Where the tap leaves the tee box of our busbar fitting, a side seam needs covering, and the cover's riser needs holding and earthing to the box wall. Measure x outward from the tee's crossing, y to this side and z up from the base's floor.

- The wall's web has its outer face at y = 20 and ends at x = 131. The tap channel's web continues flush from 132.5, up to z = 70.
- The wall's flanges, 4 thick, reach y = 42 at z = 0 and 190, and also end at x = 131.
- The riser's inner face is at x = 140. Stay 1.5 off it, as the cover is lowered past. A bare aluminium shim, which the riser bolts pass through, then fills the gap and carries the earth current across.
- M6 ties cross at x = 118, z = 75, 127 and 167. A short circuit puts an estimated 6 kN on each.
- M6 riser bolts lie at y = 34, z = 89 and 113.

The part enters sideways over the base's lip, 7 high at y = 59, with the walls standing and the cover off. Indoor use; 400 a year.

Two faces at right angles have to be joined, the wall's web and the riser, so the part is an angle. It is laser-cut from 3 mm 5052-H32, which takes a 4 mm inside fold without cracking.

The leg on the web is 30 mm long and ends at x = 138.5. It covers the 1.5 mm seam and leaves the riser its 1.5 mm. At 6 kN a 12 mm washer presses on it with 6000/79 = 76 MPa, which this alloy bears.

The other leg reaches y = 42. Its inner face is flat from y = 27, so the washers at y = 34 sit clear of the fold.

That leg is 188 mm high, 1 mm short of the covers at each end. The web leg is cut back to 168 mm. Lifted 7 mm to pass the base's lip, it just fits under the wall's upper flange; at full height it would strike it. All five holes are 6.6 mm for M6. The laps stay free of paint, to carry earth current.

CAD program (CadQuery, mm):

```python
"""Tap left cleat. x and y are the brief's; z = 0 lies at half the box wall's height, 95 above the base's floor."""

import cadquery as cq

BOX = 140  # crossing to the inside of each riser
POLES = ("PE", "L1", "L2", "L3", "N")
LIVE = POLES[1:]
BAR_T, PE_T = 4, 2
MAIN_BAR_H, TAP_BAR_H = 100, 60
EPOXY, TAPE_T, TAPE_LAYERS = 0.25, 0.125, 2  # a seamless coat on each welded conductor, and layers of half-lapped tape over it
FILM = EPOXY + TAPE_LAYERS * 2 * TAPE_T
STACK_PITCH = BAR_T + 2 * FILM
STACK = PE_T + len(LIVE) * STACK_PITCH
EDGE = 5  # from the live copper to the covers
LINK_GAP = 20  # links above the main bars
OUTER_TIE = 118
TOP_TIE = 52
TAP_OUTER_TIES = [(OUTER_TIE, z) for z in (-40, 12, TOP_TIE)]
WALL = 3
LIP_OUT = 22
LIP_IN = 7
COVER_H = WALL + LIP_OUT
BAR_Z = COVER_H + EDGE
LINK_Z = BAR_Z + MAIN_BAR_H + LINK_GAP
TIE_Z = LINK_Z - LINK_GAP / 2
TAP_SIDE_H = TAP_BAR_H + 2 * EDGE
MAIN_SIDE_H = MAIN_BAR_H + 2 * EDGE
BOX_SIDE_H = MAIN_SIDE_H + LINK_GAP + TAP_BAR_H
BOX_MID = COVER_H + BOX_SIDE_H / 2
TAP_TOP = COVER_H + TAP_SIDE_H
FLANGE, FLANGE_T = 30, 4
WEB_T = 8
OVER_WEBS = STACK + 2 * WEB_T
SIDE = STACK / 2 + FLANGE
RISER_GAP = 1.5  # the top cover drops over the cleats with this much room at each riser, and is then shimmed
BOX_END = BOX - RISER_GAP
CLEAT_T, FOLD_R = 3, 4
CLEAT_L, CLEAT_GAP = 30, 1  # along the web, and off the covers
CLEAT_NOTCH = FLANGE_T + LIP_IN  # its leg clears the flanges while it is lifted over the base's lip
FOLD = FOLD_R + CLEAT_T
RISER_BOLT_H, RISER_BOLT_PITCH, RISER_BOLT_LINE = 31, 24, 34
SHIMS = [(RISER_BOLT_H, s * RISER_BOLT_LINE) for s in (-1, 1)]
RISER_BOLTS = [(x + s * RISER_BOLT_PITCH / 2, y) for x, y in SHIMS for s in (-1, 1)]
M6_CLEAR = 6.6


def riser_holes(top):
    """Where the bolts of a riser that stands on a cover at that height enter the left cleat."""
    return [(y, top + x - BOX_MID) for x, y in RISER_BOLTS if y > 0]


top = TAP_TOP
ties = TAP_OUTER_TIES
web = OVER_WEBS / 2

cleat = (
    cq.Workplane("XY")
    .moveTo(BOX_END - CLEAT_L, web)
    .lineTo(BOX_END - FOLD, web)
    .radiusArc((BOX_END, web + FOLD), -FOLD)
    .lineTo(BOX_END, SIDE)
    .lineTo(BOX_END - CLEAT_T, SIDE)
    .lineTo(BOX_END - CLEAT_T, web + FOLD)
    .radiusArc((BOX_END - FOLD, web + CLEAT_T), FOLD_R)
    .lineTo(BOX_END - CLEAT_L, web + CLEAT_T)
    .close()
    .extrude(BOX_SIDE_H / 2 - CLEAT_GAP, both=True)
)
notches = (
    cq.Workplane("XZ")
    .rarray(1, BOX_SIDE_H, 1, 2)
    .rect(2 * (BOX_END - FOLD), 2 * CLEAT_NOTCH)
    .extrude(-SIDE)
)
tie_holes = (
    cq.Workplane("XZ")
    .pushPoints([(x, TIE_Z + z - BOX_MID) for x, z in ties])
    .circle(M6_CLEAR / 2)
    .extrude(-SIDE)
)
bolt_holes = (
    cq.Workplane("YZ", origin=(BOX_END, 0, 0))
    .pushPoints(riser_holes(top))
    .circle(M6_CLEAR / 2)
    .extrude(-CLEAT_T)
)

result = cleat.cut(notches).cut(tie_holes).cut(bolt_holes)
```
